- Four of these hold a vehicle's sheet-steel shell down on its base plate. The shell comes off for service.
- Datum: the corner between the wall's inner face (x = 0, inward positive) and the plate's top (z = 0).
- Wall: 1.5 mm steel, flat here. The part stays on it.
- Plate: one M5 thread at x = 20, driven from above. The shell is a large weldment, so the hole may lie 0.7 mm off.
- Bars on the plate leave a gap 40 mm wide along the wall, with the thread midway between them.
- Load: 100 N upward at the wall. Sideways blows are taken elsewhere.
- Room: up to z = 135. Dry, indoors.
- 800 a year.

A small angle is enough: one leg spot-welded to the wall, the other screwed to the plate. I cut it from 2 mm DC01 with the laser and bend it once. That is close to the wall's own thickness, which suits spot welding.

Both legs are 32 mm long and the width is 30 mm, which leaves 5 mm to the bar on each side. The upright leg offers a good patch for the welds. The lower one reaches 12 mm past the screw.

The hole is 6.6 mm for an M5 screw. That gives 0.8 mm of play all round and takes up the shell's error, while the 8.5 mm head still covers it.

With 100 N lifting the wall and the screw about 19 mm away, the lower leg sees up to 1.9 N m, at the bend or at the screw. On 30 x 2 mm that is 95 MPa at the bend. At the screw the hole leaves 23.4 mm of the width, which makes it 122 MPa. DC01 yields at 140 MPa or more, so no rib is needed.

CAD program (CadQuery, mm):

```python
"""Shell foot."""

import cadquery as cq

CLEAR = {3: 3.4, 4: 4.5, 5: 5.5, 6: 6.6, 8: 9, 10: 11}  # clearance holes, ISO 273
FOOT_W = 30
FOOT_T = 2
FOOT_LEG = 32
FOOT_SCREW = 20


def angle_section(high, foot, t):
    """An L with its heel at the origin, the foot along +x and the upright along +y."""
    return (
        cq.Workplane("XZ")
        .moveTo(0, high)
        .lineTo(0, 2 * t)
        .tangentArcPoint((2 * t, 0), relative=False)
        .lineTo(foot, 0)
        .lineTo(foot, t)
        .lineTo(2 * t, t)
        .tangentArcPoint((t, 2 * t), relative=False)
        .lineTo(t, high)
        .close()
    )


foot = (
    angle_section(FOOT_LEG, FOOT_LEG, FOOT_T)
    .extrude(FOOT_W / 2, both=True)
    .copyWorkplane(cq.Workplane("XY", origin=(0, 0, FOOT_T)))
    .pushPoints([(FOOT_SCREW, 0)])
    .hole(CLEAR[6])  # wide, since the shell is a weldment
)

result = foot
```
